- Vacuum housing of a right-angle shut-off valve. Datum: the crossing of its two port axes.
- Two flanged aluminium tubes, 88.9 mm outside and 83 mm bore, end 56.5 mm from the datum, one on each axis. They are welded from inside.
- A 97 mm closing disc seals on an 88.85 mm circle, 42 mm from the datum toward the axial port. It lifts 25 mm and is withdrawn through the opposite end.
- At that end, 81 mm from the datum, a ring 110.6 mm across and 4 mm thick is clamped on a 102 x 3 mm O-ring. Its inner parts are up to 90 mm across.
- A cylinder head, 117 mm square with a 110.9 mm spigot, follows at 90 mm. Four M8 screws on a 93 mm square reach 12.8 mm in.
- The disc presses with up to 1,900 N. Vacuum inside, air outside.
- The O-ring must be open to helium testing from outside.
- Low mass; width up to 130 mm; 2,000 a year.

The housing needs a tight wall, two true sealing faces and room for a moving disc. A 6063-T6 extrusion gives dense metal and the head's 117 mm outline; it is then bored from both ends and milled for the side tube.

- The 110 mm chamber leaves 6.5 mm round the disc. The chamber's thinnest wall, at the outer channels, is 2.5 mm: atmosphere puts only 0.1 · 57.5 / 2.5 = 2.3 MPa on it.
- The chamber tapers to a 99 mm mouth, which passes the disc with 1 mm a side. With the chamfer at its foot, the taper keeps at least 2.6 mm of metal behind the side tube's weld; a straight chamber would leave 1.5 mm.
- Sockets of 89 mm locate both tubes.
- Seat, ledge and 111 mm register are finished after welding, because the welds pull. Seat and ledge get Ra 0.8.
- A 2.5 mm hole reaches the air side of the O-ring for helium.
- The M8 holes are tapped 16 mm deep, beyond the screws' 12.8 mm.

CAD program (CadQuery, mm):

```python
"""Body: z = 0 at the end with the axial port, so the port axes cross at z = 58; the side port looks along -y."""

from math import radians, tan
import cadquery as cq

EDGE = 0.5  # usual chamfer
PORT_A = 90  # crossing of the axes to each flange face
BORE = 83
NECK_L = 33.5
WIDTH, CORNER, CORNER_R = 117, 7, 1
HALF = WIDTH / 2
CHANNEL_W, CHANNEL_DEEP, CHANNEL_FLANK = 81, 1, 1.5
PAD_W, PAD_H = 95, 0.5
BODY_END, BODY_L = 32, 148  # from the axial flange face; length
PORT_Z = PORT_A - BODY_END
END_D, END_ANGLE = 140, 30  # the corners are turned off
SOCKET_D, SOCKET_DEEP = 89, NECK_L - BODY_END
SIDE_FLOOR = PORT_A - NECK_L  # axis to the floor of the side socket
SEAT_Z = 16
CHAMBER_D, CHAMBER_FOOT, CHAMBER_TOP = 110, 2, 85  # narrows at both ends, where the side neck's weld needs a thick lip
MOUTH_D, MOUTH_Z, MOUTH_EDGE, REGISTER_D, REGISTER_DEEP = 99, 135, 0.3, 111, 9
LEDGE_Z = BODY_L - REGISTER_DEEP
LEAK_D, LEAK_Z = 2.5, BODY_L - 7  # helium test hole, on the air side of the body O-ring
SCREW_D = 8
SCREW_SQUARE = 93
SCREW_CORE, SCREW_TAPPED, SCREW_DRILLED = 6.8, 16, 20


def turned(*corners):
    """A turned piece: corners are (diameter, z)."""
    return (
        cq.Workplane("XZ")
        .polyline([(d / 2, z) for d, z in corners])
        .close()
        .revolve(360, (0, 0, 0), (0, 1, 0))
    )


def ridge(width, height, flank):
    """A trapezium on the profile's -y side; a negative height goes into it."""
    return [(-width / 2, -HALF), (flank - width / 2, -HALF - height), (width / 2 - flank, -HALF - height), (width / 2, -HALF)]


body = (
    cq.Workplane("XY")
    .box(WIDTH, WIDTH, BODY_L, centered=(True, True, False))
    .edges("|Z").chamfer(CORNER)
    .edges("|Z").fillet(CORNER_R)
)

channel = cq.Workplane("XY").polyline(ridge(CHANNEL_W, -CHANNEL_DEEP, CHANNEL_FLANK)).close().extrude(BODY_L)
for angle in (90, 180, 270):
    body = body.cut(channel.rotate((0, 0, 0), (0, 0, 1), angle))

pad = cq.Workplane("XY").polyline(ridge(PAD_W, PAD_H, PAD_H)).close().extrude(BODY_L)
body = body.union(pad)

body = body.cut(turned((END_D, 0), (END_D + 20, 0), (END_D + 20, 10 * tan(radians(END_ANGLE)))))
body = body.cut(turned(
    (0, 0), (SOCKET_D, 0), (SOCKET_D, SOCKET_DEEP), (BORE, SOCKET_DEEP), (BORE, SEAT_Z),
    (CHAMBER_D - 2 * CHAMBER_FOOT, SEAT_Z), (CHAMBER_D, SEAT_Z + CHAMBER_FOOT),
    (CHAMBER_D, CHAMBER_TOP), (MOUTH_D, MOUTH_Z),
    (MOUTH_D, LEDGE_Z - MOUTH_EDGE), (MOUTH_D + 2 * MOUTH_EDGE, LEDGE_Z),
    (REGISTER_D, LEDGE_Z), (REGISTER_D, BODY_L - EDGE), (REGISTER_D + 2 * EDGE, BODY_L),
    (0, BODY_L),
))

body = (
    body
    .copyWorkplane(cq.Workplane("XZ", origin=(0, -HALF - PAD_H, PORT_Z)))
    .cboreHole(BORE, SOCKET_D, HALF + PAD_H - SIDE_FLOOR, HALF)
    .copyWorkplane(cq.Workplane("ZX", origin=(0, HALF, LEAK_Z)))
    .hole(LEAK_D, HALF)
    .copyWorkplane(cq.Workplane("XY", origin=(0, 0, BODY_L)))
    .rarray(SCREW_SQUARE, SCREW_SQUARE, 2, 2)
    .cboreHole(SCREW_CORE, SCREW_D, SCREW_TAPPED, SCREW_DRILLED)
)

result = body
```
